When a pole of a circuit breaker opens, arc gas at 5 bar must be kept from the copper braids below, by a cover that rides on the contact carrier as this swings forward by 15.6°, and in a short circuit some 2.3° further for a moment, while its dampers give 2 mm. Measured rearward and up from the carrier's pivot axis with the contacts closed, the fingers' backs are at 20 mm, the carrier's two cheeks offer flat tops at 57.5 mm up, stand 44.7 mm apart and are crossed by a 3.95 mm pin at (27.5, 52), and the chamber is 55.2 mm wide with its rear wall at 42 mm. Above, a fixed shelf begins 22.1 mm behind the axis, its underside curved about that axis with a radius of 72.4 mm; the gas must not drive the carrier open by this cover, and 30,000 are needed a year.

The top is curved about the carrier's pivot with a radius of 72 mm. Gas pressure on it points at the pivot and has no lever to push the carrier open, and the gap to the shelf stays 0.4 mm throughout the swing.

From front to rear the hood measures 20.4 mm. It starts 0.4 mm behind the fingers, and after 15.6° its rear edge is still about 1 mm under a shelf that begins at 22.1 mm, which shuts the chamber with the carrier at rest. In a short circuit that is not enough. With the contacts closed the edge lies 34.5° behind the vertical, and a swing of 17.9° brings it to 72 mm × sin 16.6° = 20.6 mm behind the axis, about 1.5 mm out in front of such a shelf, so that gas can blow onto the braids. The rear wall leaves no room for a longer hood, so I ask the base's designer to bring the shelf 2.6 mm forward, to begin 19.5 mm behind the axis. The edge is then 3.8 mm under it with the carrier at rest, and still 1.1 mm in a short circuit. The shelf can't come much further: at that height the backs of the closed fingers are at 18.5 mm, which leaves them 1 mm. A width of 54.5 mm leaves it free between the walls.

At most 0.5 MPa × 54.5 × 20.4 mm = 560 N press it down. Its flat underside rests on the cheeks and passes that on. The eyes in its two lugs are 4.2 mm, wider than the pin, which keeps the hood from lifting and sliding.

I press it in glass polyester (SMC), because it faces the arc and must neither melt nor conduct; the eyes are drilled.

CAD program (FreeCAD, mm):

```python
"""Carrier hood."""

import FreeCAD as App
import Part
from FreeCAD import Vector
from math import asin, atan2, cos, degrees, dist, radians, sin, tan


def polar(centre, radius, angle):
    return centre[0] + radius * cos(radians(angle)), centre[1] + radius * sin(radians(angle))


def heading(a, b):
    return degrees(atan2(b[1] - a[1], b[0] - a[0]))


def about(middle, width):
    return middle - width / 2, middle + width / 2


def sided(side, span):
    return side * span[0], side * span[1]


SIDES = (-1, 1)
DRAFT = 0.5
GAP = 0.2  # play between mouldings
SPLIT_Y = -58
CHAMBER_W = 56
SEAL_GAP = 0.4
CARRIER_AT = (SPLIT_Y, 90)
CARRIER_W = CHAMBER_W - 2 * SEAL_GAP
HOOD_R, HOOD_W, HOOD_Y, HOOD_Z = 72, 54.5, (-37.6, -17.2), 147.5  # the carrier's hood runs under a shelf of the base, and parts the arc from the braids
HOOD_PIN_AT, HOOD_PIN_D, HOOD_EYE, HOOD_LUG_X = (-30.5, 142), 4, 5.5, (17, 22.15)


def upright(xs, ys, zs, draft=DRAFT):
    """An (x, y) rectangle that draws from the first z to the second."""
    wires = []
    for z in zs:
        inset = abs(z - zs[0]) * tan(radians(draft))
        x0, x1 = min(xs) + inset, max(xs) - inset
        y0, y1 = min(ys) + inset, max(ys) - inset
        wires.append(Part.makePolygon([
            Vector(x0, y0, z), Vector(x1, y0, z), Vector(x1, y1, z), Vector(x0, y1, z), Vector(x0, y0, z)]))
    return Part.makeLoft(wires, True, True)


def lug_profile(centre, r, half, top, xs):
    """An eye of radius r, widening by tangents to the given half width at the top, between two values of x."""
    corner = (centre[0] + half, top)
    normal = heading(centre, corner) + degrees(asin(r / dist(centre, corner))) - 90
    right, bottom, left = [Vector(xs[0], *polar(centre, r, a)) for a in (normal, -90, 180 - normal)]
    top_right = Vector(xs[0], centre[0] + half, top)
    top_left = Vector(xs[0], centre[0] - half, top)
    wire = Part.Wire([
        Part.Arc(left, bottom, right).toShape(),
        Part.LineSegment(right, top_right).toShape(),
        Part.LineSegment(top_right, top_left).toShape(),
        Part.LineSegment(top_left, left).toShape(),
    ])
    return Part.Face(wire).extrude(Vector(xs[1] - xs[0], 0, 0))


def hood_blank():
    """Shuts the chamber behind the fingers; the origin is on the carrier's pivot axis, y points to the rear and z up. Its top is curved about that axis, so that the arc gas
    drives the carrier only by the band between this radius and the carrier's own rim, at 80 mm: with what leaks past, 21 N m at 5 bar, or 4.4 J over the 12° after the contacts part."""
    (y, z), (front, back), eye = CARRIER_AT, HOOD_Y, HOOD_EYE - 0.5
    ys = (front - y, back - y)
    pin = (HOOD_PIN_AT[0] - y, HOOD_PIN_AT[1] - z)
    outline = lug_profile(pin, eye, HOOD_EYE, HOOD_Z - z, about(0, HOOD_W))
    lugs = []
    for side in SIDES:
        lug = upright(sided(side, HOOD_LUG_X), ys, (HOOD_Z - z, pin[1] - HOOD_EYE))
        lugs.append(lug.common(outline))
    top = upright(about(0, HOOD_W), ys, (HOOD_Z - z, HOOD_R))
    rim = Part.makeCylinder(HOOD_R, CARRIER_W, Vector(-CARRIER_W / 2, 0, 0), Vector(1, 0, 0))
    return top.common(rim).multiFuse(lugs).removeSplitter()


pin_hole = Part.makeCylinder(
    (HOOD_PIN_D + GAP) / 2,
    HOOD_W,
    Vector(-HOOD_W / 2, HOOD_PIN_AT[0] - CARRIER_AT[0], HOOD_PIN_AT[1] - CARRIER_AT[1]),
    Vector(1, 0, 0),
)
hood = hood_blank().cut(pin_hole)

result = hood
Part.show(result)
```
